The zoom camera of an outdoor patrol robot looks through a round glass, 44 mm across and 3 thick, and a wiper sweeps over it; this mask fills the face around the glass, so that the blade finds no step and the lens has a dark, quiet surround. It lies in a recess 3 mm deep, a circle of 78.4 mm with two upright flats 72.4 apart. Seen from the front and measured from the glass's centre, a 3 mm wiper shaft comes through 31 mm below, and a 3 mm fixed pin 9.4 to one side (the robot's left being positive, at -9.4) and 30.4 below. Sun, rain and grit reach it, and 150 are made a year.

The blade must pass from mask to glass and back without a bump. Glass and recess are both 3 mm, so the mask is 3 mm too, and on paper all three faces end level. Acrylic sheet sold as 3 mm is less true than that: extruded it may be 0.15 mm off, cast 0.7 mm. So only sheet that measures 2.8 to 3.0 mm is cut, and mask and glass are taped together face down on a flat plate and glued in as one; the glue under the mask makes up what it lacks.

Black acrylic is dark right through, so scratches from wiped grit don't show a lighter core as they would in paint. It stands sun well, and the laser leaves clean edges that need no finishing.

The outline is 78 mm across with flats 72 apart, 0.2 mm less than the recess on each side. The window hole is 44.3 mm, which holds the glass central with a thin line of glue around it. Shaft and pin pass through 3.4 mm holes, with 0.2 mm to spare all round. The mask can turn 0.8 degrees in its recess, which moves these holes by 0.4 mm, so it is centred on the shaft before the glue sets; then neither touches the mask or puts a load on it. Between the shaft's hole and the window 7 mm of material remains.

Mask and glass are glued into the recess, as there is no room for screw heads under the blade.

The model, in CadQuery:

```python
"""Camera mask."""

import cadquery as cq

MASK_D = 78
MASK_W = 72
MASK_T = 3
LENS_D = 44
WIPER_Y = -31
WIPER_PARK = 151
WIPER_W = 5
PARK_PIN = (3, 14)
PARK_PIN_AT = 8.5


def flatted(d, across, t):
    """A circle with two upright flats."""
    flats = cq.Workplane("XY").rect(across, d + 2).extrude(t)
    return cq.Workplane("XY").circle(d / 2).extrude(t).intersect(flats)


PARK = (
    cq.Location((0, WIPER_Y, 0))
    * cq.Location((0, 0, 0), (0, 0, 1), WIPER_PARK)
    * cq.Location((PARK_PIN_AT, (WIPER_W + PARK_PIN[0]) / 2, 0))
).toTuple()[0]  # the arm stalls on this pin to find its zero


def mask(wiper):
    plate = (
        flatted(MASK_D, MASK_W, MASK_T)
        .faces(">Z")
        .workplane(origin=(0, 0, MASK_T))
        .hole(LENS_D + 0.3)
    )
    if wiper:
        plate = plate.pushPoints([(0, WIPER_Y), (PARK[0], PARK[1])]).hole(3.4)
    return plate


def make_camera_mask():
    return mask(wiper=True)


result = make_camera_mask()
```
